- Mounts a small servo motor inside a robot's elbow, where it drives the forearm's roll by a belt. The belt's tension is set here.
- Datum: motor axis. The roll axis is parallel, 31.3 mm below.
- Motor: 46 mm square, about 0.4 kg, pilot Ø26, four M3 threads on Ø36 at 45°.
- Support: two cast bosses with M4 threads, 2 mm below the datum and 30 mm to each side.
- A cable tube's mouth, Ø24, lies on the roll axis at the same depth as the part.
- The housing's roof is 24 mm above the datum, its walls 45 mm to each side.
- Belt pull: 97 N toward the roll axis, 12.5 mm ahead of the motor's face.
- Quantity: 400 a year, in a dry closed space.

The cable tube sets the lower edge. Its mouth reaches to 31.3 − 12 = 19.3 mm below the motor's axis, and the plate ends at 17.5. That leaves 1.8 mm, or 0.9 with the motor shifted fully down.

The same 17.5 mm upward makes a 35 mm body, which just holds the M3 screw heads on their Ø36 circle. From it two ears narrow toward the bosses and end 35 mm out, so the plate covers the screws and little else.

The ears have slots for M4, with 1.7 mm of travel along the line between the axes: 1.2 from the slots' length and 0.5 from the play round the screws. That tensions the belt. A Ø26.4 hole takes the motor's pilot.

The pull is small, 97 N on a 12.5 mm lever, or 1.2 N m, so 3.04 mm sheet is my choice. Laser cutting from 5052-H32 gives the odd outline at no extra cost.

CAD program (CadQuery, mm):

```python
"""J4 motor plate, for the forearm's roll. The origin is on the motor's axis, at the motor's face; x points up, away from the roll axis, and z toward the bosses."""

import cadquery as cq

CLEARANCE = {2: 2.4, 2.5: 2.9, 3: 3.4, 4: 4.5, 5: 5.5, 6: 6.6, 10: 11}
J4_BOSSES = [(-2, 30), (-2, -30)]
pilot_d = 26
bolts = (36, 4, 3)  # circle diameter, count, thread
PLATE = 3.04
travel = 1.2

half = [(17.5, 18), (8, 24), (3, 35), (-7, 35), (-10, 24), (-17.5, 18)]
outline = half + [(x, -y) for x, y in half[::-1]]

plate = cq.Workplane("XY").polyline(outline).close().extrude(PLATE).edges("|Z").fillet(3)

d, count, thread = bolts
plate = (
    plate.faces(">Z").workplane(origin=(0, 0, 0))
    .hole(pilot_d + 0.4)
    .polarArray(d / 2, 45, 360, count)
    .hole(CLEARANCE[thread])
)

# Slots along x, by which a motor is shifted to tension its belt.
width = CLEARANCE[4]
slots = cq.Workplane("XY").pushPoints(J4_BOSSES).slot2D(travel + width, width).extrude(PLATE)

result = plate.cut(slots)
```
